An ironworker punches with its own vertical hydraulic cylinder, held to the frame from one side only. Design the barrel. Heights are from its lower end.
- Piston: 220 mm bore, 90 mm high, stroke 80 mm, between 183 and 353 mm.
- Gland: fills the bore to 163 mm; twelve M16 screws on a 262 mm circle.
- Cap: closes the top, flush at 428 mm, and is welded in. Its 226 mm rim rests at 388 mm; from 393 mm up it tapers to 200 mm.
- Holding tongue: a 69 mm thick plate whose edge meets the barrel 146 mm right of the axis, from 5 to 411 mm, to be welded.
- Oil: G1/2 banjo fittings, 36 mm across, at 173 and 363 mm, 60 degrees round from the tongue toward the rear.
- Load: 240 bar, 912 kN upward on the cap.
- Output: 300 machines a year.

All the punching force leaves this barrel through one side, so the weld to the tongue decides much of it. A flat cut 4 mm into the 300 mm outside is just under 69 mm wide and gives the tongue's edge a full seat. Over 406 mm of height the weld, 30 mm deep from each side, carries 912 kN x 0.146 m = 133 kN m, or 133,000,000 / (60 x 406² / 6) = 81 N/mm² in bending.

Behind that flat the wall is 36 mm. The oil puts 24 x (146² + 110²) / (146² - 110²) = 87 N/mm² on the bore. Away from the flats it is 40 mm, which leaves 11 mm of steel outside the M16 threads.

At the top a 3 mm ledge carries the cap, so the weld starts from a located joint. Above it the bore opens to 252 mm and forms half of a V, 35 mm deep.

The barrel is turned from S355 hollow bar. Ports, threads and honing wait until it is welded and stress relieved, because the heat would pull a finished bore out of round.

CAD program (FreeCAD, mm):

```python
"""Punch barrel. Its lower end, from which the brief's heights are measured, lies at z = 1357."""

import math
import FreeCAD as App
import Part
from FreeCAD import Vector

UP = Vector(0, 0, 1)
G12 = 20.96
PORT_DEEP = 18
PUNCH_STROKE = 80
PUNCH_RAISE = 40
PUNCH_BORE = 220
PUNCH_OD = 300
PUNCH_BARREL_Z = (1357, 1785)
PUNCH_GLAND_L = 163
PUNCH_PISTON_H = 90
PUNCH_BOLT_CIRCLE = 262
STOP_H = 20
GLAND_SCREWS = 12
PORT_FLAT = 92
PORT_WAY = 11
PUNCH_PISTON_Z = PUNCH_BARREL_Z[0] + PUNCH_GLAND_L + STOP_H + PUNCH_STROKE - PUNCH_RAISE
PUNCH_CAP_Z = PUNCH_PISTON_Z + PUNCH_PISTON_H + PUNCH_RAISE
PUNCH_PORT_Z, PUNCH_PORT_ANGLE = (PUNCH_BARREL_Z[0] + PUNCH_GLAND_L + STOP_H / 2, PUNCH_CAP_Z + STOP_H / 2), 60
CAP_WELD, CAP_SEAT = (35, 13), (5, 3)  # the cap lies on a ledge in the barrel, under a V for its weld: depth and width of each
TONGUE_FLAT = PUNCH_OD / 2 - 4


def polar(radius, angle):
    return radius * math.cos(math.radians(angle)), radius * math.sin(math.radians(angle))


def bolt_circle(diameter, angles):
    return [polar(diameter / 2, a) for a in angles]


GLAND_ANGLES = [360 / GLAND_SCREWS * (k + 0.5) for k in range(GLAND_SCREWS)]


def port(radius, angle, z, depth):
    """A G1/2 port on a flat that is milled across the barrel, drilled through to the bore."""
    at, inward = Vector(radius, 0, z), Vector(-1, 0, 0)
    tools = [
        Part.makeBox(10, 120, PORT_FLAT, Vector(radius, -60, z - PORT_FLAT / 2)),
        Part.makeCylinder(G12 / 2, PORT_DEEP, at, inward),
        Part.makeCylinder(PORT_WAY / 2, depth, at, inward),
    ]
    return [tool.rotated(Vector(0, 0, 0), UP, angle) for tool in tools]


def make_barrel(bore, outside, ends, circle, thread):
    low, high = ends
    barrel = Part.makeCone(outside / 2 - 1.5, outside / 2, 1.5, Vector(0, 0, low))
    barrel = barrel.fuse(Part.makeCylinder(outside / 2, high - low - 1.5, Vector(0, 0, low + 1.5)))
    barrel = barrel.cut(Part.makeCylinder(bore / 2, high - low, Vector(0, 0, low)))
    barrel = barrel.cut(Part.makeCone(bore / 2 + 2, bore / 2, 6, Vector(0, 0, low)))
    screws = [Part.makeCylinder(thread / 2, 2.25 * thread, Vector(x, y, low)) for x, y in bolt_circle(circle, GLAND_ANGLES)]
    barrel = barrel.cut(screws)
    for z in PUNCH_PORT_Z:
        for tool in port(outside / 2 - 3, PUNCH_PORT_ANGLE, z, (outside - bore) / 2 + 2):
            barrel = barrel.cut(tool)
    return barrel


CAP_ROOT_Z, CAP_RIM = PUNCH_BARREL_Z[1] - CAP_WELD[0], PUNCH_BORE + 2 * CAP_SEAT[1]
CAP_LEDGE_Z = CAP_ROOT_Z - CAP_SEAT[0]

barrel = make_barrel(PUNCH_BORE, PUNCH_OD, PUNCH_BARREL_Z, PUNCH_BOLT_CIRCLE, 16)

# the tongue is welded to this flat
barrel = barrel.cut(Part.makeBox(
    PUNCH_OD - TONGUE_FLAT, 2 * PUNCH_OD, PUNCH_BARREL_Z[1] - PUNCH_BARREL_Z[0],
    Vector(TONGUE_FLAT, -PUNCH_OD, PUNCH_BARREL_Z[0])))

seat_radius = (CAP_RIM + 0.2) / 2
barrel = barrel.cut(Part.makeCylinder(seat_radius, CAP_SEAT[0], Vector(0, 0, CAP_LEDGE_Z)))
barrel = barrel.cut(Part.makeCone(seat_radius, CAP_RIM / 2 + CAP_WELD[1], CAP_WELD[0], Vector(0, 0, CAP_ROOT_Z)))

result = barrel.removeSplitter()
Part.show(result)
```
